Two rubber bushes carry the upper wishbone of an off-road vehicle. Each needs a housing at the inner end of the arm.

- The bush's outer sleeve is 35.08 mm in diameter and 42 mm long, and is held by its press fit alone.
- The bush's core is 48 mm long and clamped between two fixed faces. The housing swings between them and must not touch.
- The arm is a 20 mm plate, 40 mm wide where it is welded to the housing's side.
- A frame rail passes 45 mm above the bush's axis.
- Hard braking pulls or pushes with up to 10 kN, square to the axis.
- Yearly need: 600.

A ring is all that a pressed-in sleeve needs, and thick tube is nearly that ring already. So each eye is sawn from S355 tube, 45 mm outside and 42 mm long.

The length equals the sleeve's, which supports it fully and leaves 3 mm at each end before the fixed faces. The finished wall is 5 mm. A 10 kN pull is shared by two such walls, 10,000 / (2 x 5 x 42) = 24 MPa. With a radius of 22.5 mm, the eye also passes well below the rail.

Welding a 20 mm plate to one side pulls a ring out of round. The tube therefore starts with a smaller bore, and the 35 mm seat is bored once the arm is welded. The bore has a 0.5 mm lead-in at both ends, so the bush can be pressed in from either side without shaving the seat.

CAD program (FreeCAD, mm):

```python
"""Upper eye."""

import FreeCAD as App
import Part
from FreeCAD import Vector

EYE = 45
EYE_L = 42
BUSH_D = 35


def turned(profile):
    """A body turned about z from (radius, z) points."""
    points = [Vector(r, 0, z) for r, z in profile]
    face = Part.Face(Part.makePolygon(points + points[:1]))
    return face.revolve(Vector(0, 0, 0), Vector(0, 0, 1), 360)


def bushing(outer, bore, a, b, lead=0.5):
    """The profile of a ring with a lead-in at both ends of its bore."""
    return [(bore / 2 + lead, a), (outer / 2, a), (outer / 2, b), (bore / 2 + lead, b), (bore / 2, b - lead), (bore / 2, a + lead)]


eye = turned(bushing(EYE, BUSH_D, -EYE_L / 2, EYE_L / 2))

result = eye
Part.show(result)
```
